- Shuts the rear of a robot's battery box. A helper takes it off by hand at the touchline, without tools.
- Datum: mid-plane (x) and the plate that the box stands on (z).
- Box: rear face 39 mm wide and 31.5 mm high, with open middle and bottom. M3 threads, 4 mm long, at x ±22.5, z 25.
- A foam pad 34 × 25 mm is glued to the gate's inside, z 4 to 29, and presses on the pack.
- In a fall on the back the pack pushes on the gate with about 90 N at z 16.5.
- Indoor use; five a year.

The push comes 8.5 mm below the screws, so the gate tips about its top edge, 6.5 mm above them. The screws then hold 90 × 15 / 6.5 = 208 N, or 104 N each. Taken as a beam between them, the plate sees 104 × 14 / (31 × 2²/6) = 70 MPa, well under the 193 MPa at which 5052-H32 yields. So a flat 2 mm laser-cut plate is enough.

It covers the box's full width and starts 0.5 mm above the plate, so it doesn't scrape. Round ears 12 mm high reach out to the threads, which makes it 57 mm wide there, and give a 12 mm thumb screw its full seat. The holes are 3.5 mm, so both screws start easily by hand. A 6 mm screw passes the 2 mm sheet and fills the 4 mm thread.

The part in build123d (millimetres):

```python
"""Battery gate. Shuts the battery box, and comes off by two thumb screws; y is the height, the brief's z, and y = 0 is the top of the plate that the box stands on"""

from types import SimpleNamespace as Sizes
from build123d import *

PANEL_CLEAR = 3.5                        # M3, with room to start both screws by hand
SHEET = 2
BELLY_FRONT = -38
PAD_T = 4                                                         # foam under the pack and at both its ends
BATTERY = Sizes(w=34, length=105, h=25, front=BELLY_FRONT + SHEET + PAD_T)
BOX = Sizes(wall=2, play=0.5, front=-33.5, screws=[(s * 22.5, y) for s in (-1, 1) for y in (-26, 40)], boss_h=8)
BOX_W, BOX_H = BATTERY.w + 2 * (BOX.play + BOX.wall), PAD_T + BATTERY.h + BOX.play + BOX.wall
GATE_SCREW = Sizes(x=22.5, z=25, head=12, head_h=2.5, length=6)   # DIN 653


def either_side(spot):
    return [(-spot[0], spot[1]), spot]


GATE_SCREWS = either_side((GATE_SCREW.x, GATE_SCREW.z))

with BuildPart() as gate:
    with BuildSketch():
        with Locations((0, BOX.play)):
            RectangleRounded(BOX_W, BOX_H - BOX.play, 2, align=(Align.CENTER, Align.MIN))
        SlotCenterPoint((0, GATE_SCREW.z), GATE_SCREWS[1], GATE_SCREW.head)
        with Locations(*GATE_SCREWS):
            Circle(PANEL_CLEAR / 2, mode=Mode.SUBTRACT)
    extrude(amount=SHEET)

result = gate.part
```
